- Holds the control box of an electric table behind its base frame.
- Datum: the top edge of the base rail's rear face, with x = 0 at the centre line of an upright post on that rail.
- Rail: 50 mm high, 2 mm wall. Post: 30 mm wide, 1.5 mm wall, 142.5 mm tall. Their rear faces are flush, and both can be welded to.
- Box: 140 wide, 110 high, 60 mm deep, 0.8 kg. Its middle is at x = -28, 20 mm above the datum.
- The box has two M4 inserts in its front face, at x = -80 and x = +24, 65 mm above the datum. Their screws go in from the post's side.
- The table top comes down to 145 mm above the datum.
- Indoor splashes; 3,000 a year.

Rail and post already offer one flush plane, so a flat plate across both does the job without a fold. I laser-cut it from 2 mm S235, a thickness that welds readily to their 2 and 1.5 mm walls. The box weighs only 8 N.

The plate is 134 x 110 mm. Its lower edge overlaps the rail by 20 mm for one weld, and it lies against the post for 90 mm for the other. Its top stands 90 mm above the rail, 25 mm over the screws and well below the closing table top.

The two 4.5 mm holes give the M4 screws some play. The one beside the post leaves an 8 mm screw head 5 mm clear of it, so a driver gets in. The corners have an 8 mm radius, since hands reach behind here. Powder coat follows welding.

The part in FreeCAD (millimetres):

```python
"""Control plate. About the middle of the control box."""

import FreeCAD as App
import Part
from FreeCAD import Vector

FIX_CLEAR = 4.5
PLATE_T = 2
CONTROL_SCREWS = 104
CONTROL_SCREW_UP = 45
BACK_L, BACK_H, BACK_UP = 134, 110, 15  # the plate, and its middle above the box's

plate = Part.makeBox(
    BACK_L, BACK_H, PLATE_T, Vector(-BACK_L / 2, BACK_UP - BACK_H / 2, 0)
)
corners = [
    e
    for e in plate.Edges
    if abs(e.Vertexes[0].Z - e.Vertexes[1].Z) > PLATE_T / 2
]
plate = plate.makeFillet(8, corners)

holes = [
    Part.makeCylinder(FIX_CLEAR / 2, PLATE_T, Vector(x, CONTROL_SCREW_UP, 0))
    for x in (-CONTROL_SCREWS / 2, CONTROL_SCREWS / 2)
]

result = plate.cut(holes)
Part.show(result)
```
